Please design the end stop for a rocking caster beam in a warehouse vehicle. The beam tilts about its middle beneath a fixed steel bridge, and should meet it softly and quietly instead of steel on steel.

With the beam level, its flat top lies 5 mm under the bridge. It is 64 mm wide and ends 132 mm from the pivot. Screw tips stand 1 mm proud of it, up to 113 mm from the pivot. The bridge is flat above the whole area.

The beam must stay free to tilt at least 1.2° each way. In the worst stop, one end presses up with 660 N; 170 N is usual. The place is dry to damp, from -20 to 50 °C. There are two beams with two ends each, so 4,000 pieces a year.

Of the 5 mm gap, the stop may use only what the tilt leaves over. At 130 mm from the pivot, 1.2° already takes 2.7 mm. A pad 2 mm thick leaves 3 mm, and its outer edge meets the bridge at 1.32°.

The pad is 10 x 40 mm and sits 120 to 130 mm out, between the screw tips and the beam's end. That far out the lever is longest and the force smallest. The worst 660 N spread over 400 mm² give 1.7 N/mm², and the usual 170 N give 0.4. A pad so thin and wide can't bulge much, so it stays firm.

Natural rubber stays springy in the cold. A flat shape with 2 mm corners is cut from sheet with a steel-rule die, and bonded to the beam, so it needs no holes.

CAD program (build123d, mm):

```python
"""Caster buffer."""

import math
from build123d import *

CASTER_BUFFER = (10, 40, 2)


def outline(points, plane=Plane.XY):
    """A closed sketch through (u, v) corners; a third number rounds that corner, or chamfers it if negative."""
    corners = [Vector(*p[:2]) for p in points]
    if sum(a.cross(b).Z for a, b in zip(corners, corners[1:] + corners[:1])) < 0:
        return outline(points[::-1], plane)
    turns = []
    for k, (p, c) in enumerate(zip(points, corners)):
        size = p[2] if len(p) > 2 else 0
        a, b = (corners[k - 1] - c).normalized(), (corners[(k + 1) % len(points)] - c).normalized()
        half = math.radians(a.get_angle(b)) / 2
        if size > 0:
            back = size / math.tan(half)
            turns.append([c + a * back, c + (a + b).normalized() * (size / math.sin(half) - size), c + b * back])
        else:
            turns.append([c - a * size, c - b * size] if size else [c])
    edges = []
    for turn, following in zip(turns, turns[1:] + turns[:1]):
        if len(turn) > 1:
            edges.append((Edge.make_three_point_arc if len(turn) == 3 else Edge.make_line)(*turn))
        if (following[0] - turn[-1]).length > 1e-6:
            edges.append(Edge.make_line(turn[-1], following[0]))
    return plane * Face(Wire(edges))


def oblong(u0, u1, v0, v1, r=0):
    return [(u0, v0, r), (u1, v0, r), (u1, v1, r), (u0, v1, r)]


def centred(w, h, r=0, about=(0, 0)):
    return oblong(about[0] - w / 2, about[0] + w / 2, about[1] - h / 2, about[1] + h / 2, r)


CASTER_BUFFER_OUTLINE = centred(*CASTER_BUFFER[:2], 2)

with BuildPart() as buffer:
    extrude(outline(CASTER_BUFFER_OUTLINE), CASTER_BUFFER[2])

result = buffer.part
```
